Design the lower link of a prosthetic thumb, 200 a year. Datum is the base pivot: y to the palm side, z along the link, x across. A bush of 8 mm passes through there, between two arms 18.5 mm apart, with 0.4 mm of thrust face on each side. Inside the link turns a rope pulley, 13 mm wide and 14.4 mm across, with an ear that swings 9.6 mm out above and behind the pivot. A lever swings on a 5 mm pin at y 8.6, z 9.5; its roller, 10.2 mm across, lies at y 2.6, z 16.6. The tip's hub, 10.9 mm wide, turns on a 4 mm pin at z 35, 13.6 mm long with 0.1 mm chamfers, from 16 to 86 degrees of curl, and needs a stop at each end. Within the hub's width a rope pulley, 10.2 mm across, and a coil spring, 11.3 mm across, lie round the same pin; the spring's 0.9 mm leg lies on the link's back wall near x -1.2. A return cord pulls at y -7.3, z -7.6 on the +x side. The link's own stops are a 6 mm bar across, which lies at y -7.6, z -12.2 when the thumb is fully open, and a post that meets the palm-side edge of the -x cheek when it is shut. 8 kg on the tip loads its pin with about 460 N, 2.4 mm off the middle. The link is worn under a glove.

The link is a hollow shell round a pulley, a lever and two ropes, with walls of 2 mm or less and openings from several sides. Milling would need many set-ups, so it is investment-cast in A356, and the pivots are then drilled and reamed in one jig.

The barrel is 17.4 mm wide, which leaves the thrust faces their room. Its 2 mm cheeks stand 13.4 mm apart for the pulley. It is open to the palm side up to z 21.8, so that lever and roller go in and can swing.

The shank, 14 x 13.2 mm, is a tube for the tip's rope and ends in a fork with an 11.4 mm slot. The fork's back wall runs 1 mm past the tip pivot and its front lip ends 3.3 mm short of it: these edges are the two stops. The pin ends short of the countersinks and bears on 1 mm of each of the fork's cheeks, and the nearer one takes 70 % of the load: 0.7 x 460 / (1 x 4) = 81 MPa. That is half of the 165 MPa at which A356 yields in the T6 temper, so the casting must be heat-treated to T6.

One cheek runs on as a tail with a 1.2 mm hole for the cord. Its end lands on the bar when the thumb is fully open.

CAD program (FreeCAD, mm):

```python
"""Thumb link."""

import math
import FreeCAD as App
import Part
from FreeCAD import Vector

THUMB_LENGTH = 35
FINGER_OPEN = -18
TIP_CABLE_D = 1.5
TIP_CABLE_R = 4.5
BACKSTOP_Y = (0.6, 6)
BUSH_D = 8
BARREL_W = 17.4
CHEEK_T = 2
BARREL_WALLS = (1.3, 1.5)
BARREL = [(0, 0, 8.9), (0, 2.2, 10.4)]
SHANK_W, SHANK_T, SHANK_R, CORE_W, CORE_T, CORE_R, ROOT_BLEND = 14, 13.2, 6, 10.9, 9.8, 3.8, 3
FORK_W, FORK_SLOT, FORK_R, HOOD_END, FORK_LIP = 15, 11.4, 7, 1, -3.3
FORK_HEEL, FORK_EDGE_R = (6, 3), 2.4  # each cheek runs out into the shank as a drop
WINDOW_Y, WINDOW_TOP = 2.8, 21.8
SIDE_HOLE, SIDE_HOLE_D, SIDE_HOLE_FLOOR = (-4.3, 20.9), 2, 2.8
LEVER_AT = (8.6, 9.5)
LEVER_BOSS_R = 3.7
LEVER_PIN_D = 5
THUMB_TAIL = (-44, 10.5, 1.7, 1.2)
THUMB_RIB = [(9.2, 4.2, 1), (6.6, 6, 0.9)]
PIN_D = 4
HUB_SLOT = 8.2
TIP_WIRE, TIP_COIL_R, TIP_TURNS, TIP_PITCH, TIP_COIL_X, TIP_LEGS, TIP_LEG_ANGLES = 0.9, 5.2, 5, -0.92, 3.5, (9, 6.5), (184.5, 150)


def polar(r, degrees):
    return r * math.cos(math.radians(degrees)), r * math.sin(math.radians(degrees))


def spun(point, degrees):
    c, s = polar(1, degrees)
    return point[0] * c - point[1] * s, point[0] * s + point[1] * c


def rod_x(x0, x1, y, z, d):
    return Part.makeCylinder(d / 2, abs(x1 - x0), Vector(x0, y, z), Vector(x1 - x0, 0, 0))


def seen_from_side(points):
    """Points given as (y, z), set up at x = 0."""
    return [Vector(0, y, z) for y, z in points]


def slab(x0, x1, face):
    return face.translated(Vector(x0, 0, 0)).extrude(Vector(x1 - x0, 0, 0))


def on_circle(circle, angle):
    y, z = polar(circle[2], angle)
    return Vector(0, circle[0] + y, circle[1] + z)


def band(circles):
    """The outline of a band round circles (y, z, radius), listed counter-clockwise."""
    normals = []
    for a, b in zip(circles, circles[1:] + circles[:1]):
        normals.append(math.degrees(math.atan2(b[1] - a[1], b[0] - a[0]) - math.acos((a[2] - b[2]) / math.dist(a[:2], b[:2]))))
    edges = []
    for k, c in enumerate(circles):
        came, goes = normals[k - 1], normals[k]
        edges.append(Part.Arc(on_circle(c, came), on_circle(c, came + (goes - came) % 360 / 2), on_circle(c, goes)).toShape())
        edges.append(Part.LineSegment(on_circle(c, goes), on_circle(circles[(k + 1) % len(circles)], goes)).toShape())
    return Part.Face(Part.Wire(edges))


def rounded(points, radii):
    """A polygon with a radius at each corner (0 leaves it sharp)."""
    corners = []
    for k, (point, r) in enumerate(zip(points, radii)):
        before = (points[k - 1] - point).normalize()
        after = (points[(k + 1) % len(points)] - point).normalize()
        half = before.getAngle(after) / 2
        reach = r / math.tan(half)
        middle = point + (before + after).normalize() * (r / math.sin(half) - r)
        corners.append((point + before * reach, middle, point + after * reach))
    edges = []
    for k, (start, middle, end) in enumerate(corners):
        if radii[k]:
            edges.append(Part.Arc(start, middle, end).toShape())
        edges.append(Part.LineSegment(end, corners[(k + 1) % len(corners)][0]).toShape())
    return Part.Face(Part.Wire(edges))


def rounded_rectangle(w, t, r, z):
    return rounded([Vector(sx * w / 2, sy * t / 2, z) for sx, sy in ((1, 1), (-1, 1), (-1, -1), (1, -1))], [r] * 4)


def countersunk(at, way, d, head, depth):
    """A hole with its 90 degree countersink, from the face at `at` along `way`."""
    sink = (head - d) / 2
    cone = Part.makeCone(head / 2 + 0.5, d / 2, sink + 0.5, at - way * 0.5, way)
    return cone.fuse(Part.makeCylinder(d / 2, depth - sink, at + way * sink, way))


def tail_point(tail):
    angle, r, *_ = tail
    return polar(r, angle - 90)


def tail_outline(tail):
    return band([(0, 0, 7.4), (*tail_point(tail), tail[2])])


def barrel_pocket():
    """The barrel's room, open to the palm side, and the window for the lever."""
    inner, half = [(y, z, r - wall) for (y, z, r), wall in zip(BARREL, BARREL_WALLS)], BARREL_W / 2 - CHEEK_T
    low, high = inner
    roof = high[1] + high[2]
    side = -90 - math.degrees(math.acos((high[2] - low[2]) / (high[1] - low[1])))
    # the back wall ends below in a flat that leans 18 degrees
    wall_top = spun((BACKSTOP_Y[0], -math.sqrt(low[2] ** 2 - BACKSTOP_Y[0] ** 2)), FINGER_OPEN)
    wall_end = spun((BACKSTOP_Y[0], -15), FINGER_OPEN)
    wall_angle = math.degrees(math.atan2(wall_top[1], wall_top[0]))
    r = 2.5
    corner = (WINDOW_Y + r, WINDOW_TOP - r, r)
    edges = [
        Part.Arc(on_circle(high, 90), on_circle(high, (90 + side + 360) / 2), on_circle(high, side)).toShape(),
        Part.LineSegment(on_circle(high, side), on_circle(low, side)).toShape(),
        Part.Arc(on_circle(low, side), on_circle(low, (side + wall_angle) / 2), on_circle(low, wall_angle)).toShape(),
        *Part.makePolygon(seen_from_side([wall_top, wall_end, (20, wall_end[1]), (20, WINDOW_TOP), (WINDOW_Y + r, WINDOW_TOP)])).Edges,
        Part.Arc(on_circle(corner, 90), on_circle(corner, 135), on_circle(corner, 180)).toShape(),
        *Part.makePolygon(seen_from_side([(WINDOW_Y, WINDOW_TOP - r), (WINDOW_Y, roof), (0, roof)])).Edges,
    ]
    pocket = slab(-half, half, Part.Face(Part.Wire(edges)))
    return pocket.makeFillet(0.5, [e for e in pocket.Edges if abs(abs(e.CenterOfMass.x) - half) < 0.01])


def channel(r, z):
    """A round floor about (0, z), open upwards."""
    floor = Part.Arc(*seen_from_side([(-r, z), (0, z - r), (r, z)])).toShape()
    sides = Part.makePolygon(seen_from_side([(r, z), (r, z + 5), (-r, z + 5), (-r, z)]))
    return Part.Face(Part.Wire([floor, *sides.Edges]))


def shank_core(length):
    """The way through the shank, and the slot of the fork, with room for the tip's pulley and for its spring's coil and leg."""
    core = rounded_rectangle(CORE_W, CORE_T, CORE_R, 7).extrude(Vector(0, 0, length - 7))
    back, lip = -CORE_T / 2, length + FORK_LIP
    slot = seen_from_side([(back, length - 5), (-back, length - 5), (-back, lip), (12, lip), (12, length + 9), (-12, length + 9), (-12, length + HOOD_END), (back, length + HOOD_END)])
    rooms = [slab(-FORK_SLOT / 2, FORK_SLOT / 2, rounded(slot, (3, 1.2, 0, 0, 0, 0, 0, 0)))]
    leg = tip_spring_end(0).x
    for x, r in ((-HUB_SLOT / 2 - 0.2, sheave_rim(TIP_CABLE_R, TIP_CABLE_D) + 0.3), (leg - 0.8, TIP_COIL_R + TIP_WIRE / 2 + 0.25)):
        rooms.append(slab(x, HUB_SLOT / 2 + 0.2, channel(r, length)))
    leg_room = seen_from_side([(-r, length), (back, length - TIP_LEGS[0] - 0.5), (0, length - TIP_LEGS[0] - 0.5), (0, length)])
    rooms.append(slab(leg - 0.8, leg + 0.8, rounded(leg_room, (0, 0, 0, 0))))
    return core.multiFuse(rooms)


def lower_link_body(length, tail):
    half, (low, high) = BARREL_W / 2, BARREL
    link = slab(-half, half, band([low, (*LEVER_AT, LEVER_BOSS_R), high]))
    link = link.makeFillet(0.7, [e for e in link.Edges if abs(abs(e.CenterOfMass.x) - half) < 0.01])
    flare = [(7, 0.9), (11, 0.6), (14, 0.25), (18, -0.1)]  # the shank's root swells into the barrel
    sections = [rounded_rectangle(SHANK_W + 2 * grow, SHANK_T + 2 * grow, SHANK_R + grow, z).OuterWire for z, grow in flare]
    link = link.fuse(Part.makeLoft(sections, True, False, False, 8))
    # the seam round the root: the barrel's own edges all reach further out in x
    reach = SHANK_W / 2 + flare[0][1]
    root = [e for e in link.Edges if all(abs(v.X) < reach and v.Z < flare[2][0] for v in e.Vertexes)]
    link = link.makeFillet(ROOT_BLEND, root)
    cheek = slab(half - CHEEK_T, half, tail_outline(tail))
    shank = rounded_rectangle(SHANK_W, SHANK_T, SHANK_R, 4).extrude(Vector(0, 0, length - 5))
    fork = slab(-FORK_W / 2, FORK_W / 2, band([(0, length, FORK_R), (0, length - FORK_HEEL[0], FORK_HEEL[1])]))
    fork = fork.makeFillet(FORK_EDGE_R, [e for e in fork.Edges if abs(e.CenterOfMass.x) > FORK_W / 2 - 0.01])
    return link.fuse(cheek).fuse(shank).fuse(fork)


def link_casting(length, tail, lugs):
    link = lower_link_body(length, tail).fuse(lugs)
    link = link.cut(barrel_pocket())
    link = link.cut(shank_core(length))
    for hand in (-1, 1):
        link = link.cut(rod_x(hand * SIDE_HOLE_FLOOR, hand * 12, *SIDE_HOLE, SIDE_HOLE_D))
    return link


def thumb_rib():
    return slab(-BARREL_W / 2 - 0.35, -BARREL_W / 2 + 1, band(THUMB_RIB))


def link_pivots(length):
    """Face, place, bore and countersink of the lever's and the tip's pivot."""
    return [(BARREL_W / 2, LEVER_AT, LEVER_PIN_D + 0.03, 5.6), (FORK_W / 2, (0, length), PIN_D + 0.03, 5.2)]


def tip_wrap(curl):
    """The degrees of the tip spring's coil."""
    return 360 * TIP_TURNS + TIP_LEG_ANGLES[0] + curl - TIP_LEG_ANGLES[1]


def tip_spring_end(curl):
    return Vector(TIP_COIL_X + TIP_PITCH * tip_wrap(curl) / 360, *spun((TIP_COIL_R, TIP_LEGS[0]), TIP_LEG_ANGLES[0] + curl))


def sheave_rim(cable_r, cable_d):
    return cable_r + 0.4 * cable_d


length = THUMB_LENGTH
tail = THUMB_TAIL
lugs = thumb_rib()

link = link_casting(length, tail, lugs)
link = link.cut(rod_x(-12, 12, 0, 0, BUSH_D))
link = link.cut(rod_x(0, 12, *tail_point(tail), tail[3]))
for hand in (-1, 1):
    for face, at, d, head in link_pivots(length):
        link = link.cut(countersunk(Vector(hand * face, *at), Vector(-hand, 0, 0), d, head, 3))

result = link.removeSplitter()
Part.show(result)
```
